At the front of a spindle motor's stator, the coil ends stand free of the iron, and air alone would cool them poorly. This part leads their heat to a water-cooled jacket and holds the wires still. Stations run forward from the core's front face.

- Coil ends: a laced ring, 153 mm inside and 186 mm outside, from station 3 to 25. Its surface is uneven.
- Slot papers and wedges stand out of the core up to station 3; the wedges' inner faces lie on a 142 mm circle. The core's bore is 140 mm.
- Jacket: aluminium bore of 200 mm, with an open keyway 4 mm wide.
- Rotor: a 139 mm ring turns up to station 8, and passes through at assembly. A 130 mm nut turns from station 11 forward.
- A still bearing housing begins at station 34.
- Winding up to 150 °C, 400 V inverter supply.
- Needed: 400 a year.

Only something poured can follow the uneven surface of a laced coil end, so this part is cast in place: filled epoxy, between the jacket and a mandrel, with the front end up. The filler makes it conduct many times better than still air. It is poured under vacuum, because bubbles would block heat and weaken the insulation.

The resin fills the 7 mm between coils and jacket, which is the way the heat leaves. Inside the coils it is 5.5 thick, down to a bore of 142. That is level with the wedges and leaves 1.5 round the rotor's 139 ring, so the core's own bore stays the narrowest place when the rotor goes in.

It is 27 long and covers the coils by 2, so no wire lies bare to grease or damp. The bearing housing is still 7 away.

Resin also runs between the coils and the core's face, and into the jacket's keyway, where it locks against turning.

CAD program (CadQuery, mm):

```python
"""Front potting."""

from math import radians, tan
import cadquery as cq

EDGE = 1
END_TURN_L = 25
END_TURN_D = (153, 186)
STATOR_D = 200
SLOTS = 36
STATOR_KEY, STATOR_KEY_ANGLE, KEY_PLAY = (40, 4, 4), 45, 0.2  # DIN 6885 A, behind a tooth; holds the core when a hot jacket lets go
JACKET_KEYWAY_R = (STATOR_D + STATOR_KEY[2]) / 2 + KEY_PLAY
WEDGE_R = 71
WEDGE_T = 1.5
WEDGE_W = 6
SLOT_R = 89
SLOT_FILLET = 2
LINER_OUT = 3
CLOSER_R = WEDGE_R + WEDGE_T
POTTING_BORE, POTTING_L = 2 * WEDGE_R, END_TURN_L + 2


def keyway(inner, outer, length):
    """The stator's keyway between two radii."""
    return (
        cq.Workplane("XY")
        .box(outer - inner, STATOR_KEY[1], length, centered=(False, True, False))
        .translate((inner, 0, 0))
        .rotate((0, 0, 0), (0, 0, 1), STATOR_KEY_ANGLE)
    )


def slot_half(r):
    """Half the width of a slot between parallel teeth, at a radius."""
    return WEDGE_W / 2 + (r - CLOSER_R) * tan(radians(180 / SLOTS))


def slot_body():
    """One slot with its wedge, as deep as the liner stands out."""
    mouth, narrow, wide = WEDGE_R - WEDGE_T, slot_half(CLOSER_R), slot_half(SLOT_R)
    return (
        cq.Workplane("XY")
        .polyline([
            (mouth, -narrow), (CLOSER_R, -narrow), (SLOT_R, -wide),
            (SLOT_R, wide), (CLOSER_R, narrow), (mouth, narrow),
        ])
        .close()
        .extrude(LINER_OUT)
        .edges("|Z").edges(">X").fillet(SLOT_FILLET)
    )


def end_turns():
    """The laced coil ends, over a core face at z = 0."""
    return (
        cq.Workplane("XY", origin=(0, 0, LINER_OUT))
        .circle(END_TURN_D[1] / 2)
        .circle(END_TURN_D[0] / 2)
        .extrude(END_TURN_L - LINER_OUT)
        .edges(">Z").fillet(EDGE)
    )


slot = slot_body().val()
slots = (
    cq.Workplane("XY")
    .polarArray(0, 0, 360, SLOTS)
    .eachpoint(lambda loc: slot.moved(loc))
)

result = (
    cq.Workplane("XY")
    .circle(STATOR_D / 2)
    .circle(POTTING_BORE / 2)
    .extrude(POTTING_L)
    .union(keyway(END_TURN_D[1] / 2, JACKET_KEYWAY_R, POTTING_L))
    .cut(end_turns())
    .cut(slots)
)
```
